- The collar finishes the opening in a rover's body round the foot of its camera mast.
- Datum: the mast's axis, at the top of the frame's deck.
- Mast foot: a fixed round pot, 68 mm across, with its mouth at 68.5 mm. A neck turns above it, from 69 mm up, with a foot of the same diameter.
- Four radial screws hold the neck at a height of 81 mm. They are driven after the body is closed.
- Body skin: 3.65 mm plastic that slopes down to the front. It lies about 85 mm high at 93 mm behind the axis, and about 37 mm high at 48 mm in front. Its opening is cut to suit the collar.
- The mast's lower link lies back over this place, 101 mm up at its lowest.
- It carries no mast load. Dry dust.
- Yearly need: two.

A sloping skin meets an upright mast here, so the collar makes a level seat at 64 mm. That is 4.5 mm below the pot's mouth, and the turning neck cannot touch it. In front the seat stands out of the skin; behind, it is sunk into it.

In plan it is a slot, 96 mm wide and 141 mm long. The extra 45 mm lies behind the mast, where the skin is as high as the neck's screws and would block a tool.

The rear wall rises to the skin and follows its curve. This shape suits printing in PA12 at two a year. Walls and seat are 3 mm thick, since the mast stands on the deck and not on the collar. The 69 mm hole leaves 0.5 mm round the pot.

The model, in build123d:

```python
"""Mast collar. The level seat round the mast's foot: it stands out of the shell in front, and is sunk into it behind.
Drawn in the rover's place, x forward and z up: the mast's axis is at x = 530, y = -30, and the deck's top at z = 786."""

import math
from bisect import bisect
from functools import cache
from itertools import accumulate
from build123d import *

WAIST = (688, 118, -596, 754, 360, 14, 2.85)
TUB_ROWS = [(295, 0, -385, 520, 262, 8, 3), (297, 0, -415, 585, 281, 8, 3), (318, 0, -470, 660, 306, 8, 3.1), (347, 0, -548, 709, 335, 8, 3.05),
            (400, 0, -585, 734, 350, 11, 2.95), (480, 15, -591, 746, 354.5, 13, 2.9), (585, 65, -593.5, 751, 357.5, 14, 2.87), WAIST]
TOP_ROWS = [(906, 0, -5, 165, 84, 2, 2), (902, 0, -50, 240, 118, 2.1, 2.1), (890, 4, -100, 345, 160, 2.3, 2.2), (872, 12, -160, 450, 203, 2.6, 2.25),
            (852, 24, -330, 535, 246, 4, 2.3), (843, 60, -555, 608, 292, 9, 2.35), (814, 114, -587, 682, 333, 12, 2.4), (757, 127, -593.5, 736, 355, 13, 2.65), WAIST]
WIDEST_X = 110
DIP = [(-700, 0.2), (100, 0), (300, 0.05), (450, 0.24), (600, 0.58), (700, 0.86), (800, 1.12)]  # x, share of a row's dip
RING_POINTS, RING_STEP = 64, 2
CROWN_Z = TOP_ROWS[0][0]
STAND_OFF = 0.8  # fittings stand this far off the formed skin
COLLAR_D, COLLAR_Z, COLLAR_BACK, COLLAR_WALL = 96, 850, 45, 3
DECK_Z = 786
YAW_POT_D = 68
MAST_AT = (530, -30)
DOWN = (Align.CENTER, Align.CENTER, Align.MAX)
FLIP = Rot(180, 0, 0)


def bore(d, depth):
    """A hole down from each current location."""
    Cylinder(d / 2, depth, align=DOWN, mode=Mode.SUBTRACT)


def at(points, z, flip=False):
    return Locations(*(Pos(x, y, z) * (FLIP if flip else Rot()) for x, y in points))


def smooth(table, x):
    """The row at x, on curves that pass through a table's rows and never overshoot them."""
    xs = [row[0] for row in table]
    k = min(max(bisect(xs, x) - 1, 0), len(xs) - 2)

    def slope(i, j):
        rates = [(table[m + 1][j] - table[m][j]) / (xs[m + 1] - xs[m]) for m in (i - 1, i) if 0 <= m < len(xs) - 1]
        return 2 * rates[0] * rates[-1] / (rates[0] + rates[-1]) if rates[0] * rates[-1] > 0 else 0
    h = xs[k + 1] - xs[k]
    t = (x - xs[k]) / h
    return [(1 + 2 * t) * (1 - t) ** 2 * table[k][j] + t * (1 - t) ** 2 * h * slope(k, j) + t * t * (3 - 2 * t) * table[k + 1][j] + t * t * (t - 1) * h * slope(k + 1, j)
            for j in range(1, len(table[0]))]


def waterline(row):
    """Evenly spaced points round one row of the body, from the middle of the tail."""
    z, dip, tail, nose, half, full_tail, full_nose = row
    widest, fine, side = min(WIDEST_X, (tail + nose) / 2 + 25), [], []
    for k in range(721):
        c, s = -math.cos(k * math.pi / 720), math.sin(k * math.pi / 720)
        reach, n = (nose - widest, full_nose) if c > 0 else (widest - tail, full_tail)
        r = (abs(c) ** n + abs(s) ** n) ** (-1 / n)
        fine.append((widest + reach * r * c, half * r * s))
    run = [0, *accumulate(math.dist(a, b) for a, b in zip(fine, fine[1:]))]
    for k in range(RING_POINTS // 2 + 1):
        s = run[-1] * k / (RING_POINTS // 2)
        i = min(bisect(run, s) - 1, 719)
        x, y = (a + (b - a) * (s - run[i]) / (run[i + 1] - run[i]) for a, b in zip(fine[i], fine[i + 1]))
        side.append((x, y, z - dip * smooth(DIP, x)[0]))
    return side + [(x, -y, z) for x, y, z in side[-2:0:-1]]


@cache
def skin_net(which, inset=0.0, gap=0.0):
    """Rings of poles for the "tub" or the "top", from its flat end to the waist, set in by inset and ending gap short of the seam."""
    rows, way = (TUB_ROWS, 1) if which == "tub" else (TOP_ROWS, -1)
    table = [(k, *(v for p in waterline(row) for v in p)) for k, row in enumerate(rows)]
    last, net = (len(rows) - 1) * RING_STEP, []
    rings = [[Vector(*flat[i:i + 3]) for i in range(0, len(flat), 3)] for flat in (smooth(table, k / RING_STEP) for k in range(last + 1))]
    for k, ring in enumerate(rings):
        net.append([])
        for i, p in enumerate(ring):
            along = (p - rings[max(k - 1, 0)][i]).normalized() if k else Vector()
            along += (rings[k + 1][i] - p).normalized() if k < last else Vector()
            inward = (ring[(i + 1) % RING_POINTS] - ring[i - 1]).cross(Vector(0, 0, way) if k == last else along).normalized() * way
            q = p + inward * inset
            net[-1].append(Vector(q.X, q.Y, p.Z + way * inset if k == 0 else p.Z - way * gap if k == last else q.Z))
    return net


def bezier_span(a, b, c, d):
    return [(a + b * 4 + c) / 6, (b * 2 + c) / 3, (b + c * 2) / 3, (b + c * 4 + d) / 6]


def ring_spans(ring):
    return [bezier_span(*(ring[(j + k) % RING_POINTS] for k in range(4))) for j in range(RING_POINTS)]


def skin_faces(net):
    """One smooth surface over a net of poles, as bicubic patches with a flat end, and the curves of its open edge."""
    net = [[a * 2 - b for a, b in zip(net[0], net[1])], *net, [a * 2 - b for a, b in zip(net[-1], net[-2])]]
    rows = [ring_spans(ring) for ring in net]
    faces = [Face.make_bezier_surface([bezier_span(*(rows[i + k][j][m] for k in range(4))) for m in range(4)]) for i in range(len(net) - 3) for j in range(RING_POINTS)]
    return faces + [Face(Wire([Edge.make_bezier(*poles) for poles in rows[1]]))], rows[-2]


@cache
def envelope(gap=STAND_OFF):
    """The whole body, grown by the gap that its fittings keep."""
    return Solid(Shell([face for which in ("tub", "top") for face in skin_faces(skin_net(which, -gap))[0]])).fix()


def collar_plan(play=0.0):
    with BuildSketch() as plan:
        with Locations((MAST_AT[0] - COLLAR_BACK / 2, MAST_AT[1])):
            SlotCenterToCenter(COLLAR_BACK, COLLAR_D + 2 * play)
    return plan.sketch


with BuildPart() as part:
    extrude(Pos(0, 0, DECK_Z) * collar_plan(), CROWN_Z - DECK_Z)
    extrude(Pos(0, 0, DECK_Z) * collar_plan(-COLLAR_WALL), CROWN_Z - DECK_Z, mode=Mode.SUBTRACT)
    add(envelope(), mode=Mode.INTERSECT, clean=False)
    extrude(Pos(0, 0, DECK_Z) * collar_plan(), COLLAR_Z - DECK_Z)
    extrude(Pos(0, 0, DECK_Z) * collar_plan(-COLLAR_WALL), COLLAR_Z - DECK_Z - COLLAR_WALL, mode=Mode.SUBTRACT)
    with at([MAST_AT], COLLAR_Z):
        bore(YAW_POT_D + 1, COLLAR_WALL)

result = part.part
```
